A rover's wheel is driven through worms, each turned by its own gear motor. Design the worm with its shaft. Heights are from the shaft's lower end.

- It meshes with a bronze wheel: normal module 1.5, 20 teeth, made for a two-start right-hand worm of 14.3 mm pitch diameter. The wheel's axis crosses at a right angle at 25 mm, 22.5 mm away.
- Lower bearing: 6 × 19 × 6 mm, from 0 to 6 mm. It must take no thrust.
- Upper bearing: 12 × 28 × 12 mm, from 73 to 85 mm. It takes 780 N either way.
- A coupling hub sits from 89 to 99 mm, with an 8 mm D-bore whose flat is 3 mm from the axis.
- The housing bore round the thread is 20 mm. The worm goes in from above, past the wheel.
- Peak torque 1.7 N m, in grease; 16 a year.

Bronze runs best against hard steel, so I make worm and shaft in one piece of C45 and induction-harden the thread. At 16 a year the two-start thread is cut on the lathe.

The thread is 17.3 mm over its tips, which clears the 20 mm bore. It is 26 mm long, centred at 25 mm, with 3.5 mm bevels that remove the feather edges. On both sides the shaft drops to 9.8 mm, below the 10.55 mm root, so the tool runs out freely.

Thrust goes into the upper bearing only. Its inner ring sits between a 16 mm shoulder and a circlip in an 11.5 mm groove. The lower journal is 5.99 mm in diameter and 6.5 mm long, half a millimetre more than its bearing, so it can slide.

The top end is 7.98 mm with a flat for the coupling. Even the 7 mm round core beside the flat sees only 1700 / 67 = 25 MPa in torsion.

The model, in build123d:

```python
"""Drive worm."""

from math import asin, degrees, pi, radians, tan
from build123d import *

BEARINGS = {"608": (8, 22, 7), "626": (6, 19, 6), "3001": (12, 28, 12), "6001": (12, 28, 8), "6005": (25, 47, 12), "6902": (15, 28, 7)}
LEAD_IN = 0.5  # chamfer on shaft ends and bores
AXLE_Z = 22
HOUSING_Z = (-9, 112)
WORM_FOOT = -3
WORM_MODULE, WORM_LENGTH, WORM_BEVEL = 1.5, 26, 3.5  # the bevel takes the feather edges off the thread's ends
DRIVE_STARTS = 2
DRIVE_WORM_D = 14.3
HOLDER_FLOOR = 7
THRUST_BORE, THRUST_D, THRUST_WIDTH = BEARINGS["3001"]
CLIP_GROOVE, CLIP_GROOVE_WIDTH = 11.5, 1.1  # DIN 471 12 x 1
COUPLING_START = 16
COUPLING_HUB = 10
STUB_D, STUB_FLAT, MOTOR_REACH = 8, 3, 49
WORM_TAIL = [(16, 0), (THRUST_BORE, COUPLING_START - 1), (STUB_D - 0.02, COUPLING_START + COUPLING_HUB)]
DRIVE_THRUST_Z = HOUSING_Z[1] + HOLDER_FLOOR - MOTOR_REACH
DRIVE_WORM = [(5.99, 6.5), (9.8, 12), (DRIVE_WORM_D + 2 * WORM_MODULE, 12 + WORM_LENGTH), (9.8, 46), *((d, DRIVE_THRUST_Z - WORM_FOOT + z) for d, z in WORM_TAIL)]
DRIVE_WORM_MIDDLE = AXLE_Z - WORM_FOOT
UP = (Align.CENTER, Align.CENTER, Align.MIN)
DOWN = (Align.CENTER, Align.CENTER, Align.MAX)


def block(xs, ys, zs, mode=Mode.ADD):
    """A box between limits."""
    with Locations((sum(xs) / 2, sum(ys) / 2, sum(zs) / 2)):
        Box(abs(xs[1] - xs[0]), abs(ys[1] - ys[0]), abs(zs[1] - zs[0]), mode=mode)


def boss(places, d, height):
    with Locations(*places):
        Cylinder(d / 2, height, align=UP)


def holes(places, d, depth):
    """Holes whose places lie on the face, with z out of it."""
    with Locations(*places):
        Cylinder(d / 2, depth, align=DOWN, mode=Mode.SUBTRACT)


def outline(points, radius=0.0):
    """A polygon; a third number at a corner, or else radius, rounds it."""
    corners = [p[:2] for p in points]
    turning = sum(a[0] * b[1] - a[1] * b[0] for a, b in zip(corners, corners[1:] + corners[:1]))
    with BuildSketch() as shape:
        Polygon(*(corners if turning > 0 else corners[::-1]), align=None)
        for p in points:
            if r := p[2] if len(p) > 2 else radius:
                fillet(shape.vertices().sort_by_distance((p[0], p[1], 0))[0], r)
    return shape.sketch


def stepped(steps, inside=False):
    """Corners (radius, z) of a stepped shaft or bore, with its edges chamfered."""
    points, start, way = [], 0, -1 if inside else 1
    for k, (d, end) in enumerate(steps):
        low, high = (min(LEAD_IN, way * (d - steps[n][0]) / 4) if 0 <= n < len(steps) else LEAD_IN for n in (k - 1, k + 1))
        points += [(d / 2 - way * low, start), (d / 2, start + low)] if low > 0 else [(d / 2, start)]
        points += [(d / 2, end - high), (d / 2 - way * high, end)] if high > 0 else [(d / 2, end)]
        start = end
    return points


def turned(steps, bore=None):
    """Revolves a stepped outside, and a bore given as steps or as one diameter."""
    length = steps[-1][1]
    inner = stepped(bore if isinstance(bore, list) else [(bore, length)], True) if bore else [(0, 0), (0, length)]
    revolve(Plane.XZ * outline(stepped(steps) + inner[::-1]), Axis.Z)


def lead_angle(starts, pitch_d):
    return degrees(asin(starts * WORM_MODULE / pitch_d))


def worm_lead(starts, pitch_d):
    return pi * pitch_d * tan(radians(lead_angle(starts, pitch_d)))


WORM_ROOT_WIDTH = 1.1


def worm_grooves(starts, pitch_d, middle):
    """Cuts right-handed grooves, one of which crosses +x at the height middle."""
    lead, root, depth = worm_lead(starts, pitch_d), pitch_d / 2 - 1.25 * WORM_MODULE, 2.25 * WORM_MODULE + 0.3
    narrow, wide = WORM_ROOT_WIDTH / 2, WORM_ROOT_WIDTH / 2 + depth * tan(radians(20))
    section = Plane.XZ * outline([(root, -narrow), (root + depth, -wide), (root + depth, wide), (root, narrow)])
    one_turn = Solid.sweep(section.face(), Wire([Edge.make_helix(lead, lead, root)]), is_frenet=True)
    turns = int((WORM_LENGTH / 2 + wide) / lead) + 1
    for start in range(starts):
        for k in range(-turns, turns):
            add(Pos(0, 0, middle + k * lead) * Rot(0, 0, 360 * start / starts) * one_turn, mode=Mode.SUBTRACT)


def sleeve(outside, bore, length):
    with BuildPart() as tube:
        boss([(0, 0, 0)], outside, length)
        holes([(0, 0, length)], bore, length)
    return tube.part


steps = DRIVE_WORM
starts = DRIVE_STARTS
pitch_d = DRIVE_WORM_D
middle = DRIVE_WORM_MIDDLE

shoulder = steps[-len(WORM_TAIL)][1]
with BuildPart() as thread:
    boss([(0, 0, middle - WORM_LENGTH / 2)], steps[2][0], WORM_LENGTH)
    chamfer(thread.edges().filter_by(GeomType.CIRCLE), WORM_BEVEL)
    worm_grooves(starts, pitch_d, middle)
with BuildPart() as shaft:
    turned([steps[0], *steps[3:]])
    add(thread.part)
    add(Pos(0, 0, shoulder + THRUST_WIDTH) * sleeve(THRUST_BORE + 1, CLIP_GROOVE, CLIP_GROOVE_WIDTH), mode=Mode.SUBTRACT)
    block((STUB_FLAT, STUB_D), (-STUB_D, STUB_D), (shoulder + COUPLING_START, steps[-1][1]), Mode.SUBTRACT)

result = shaft.part
```
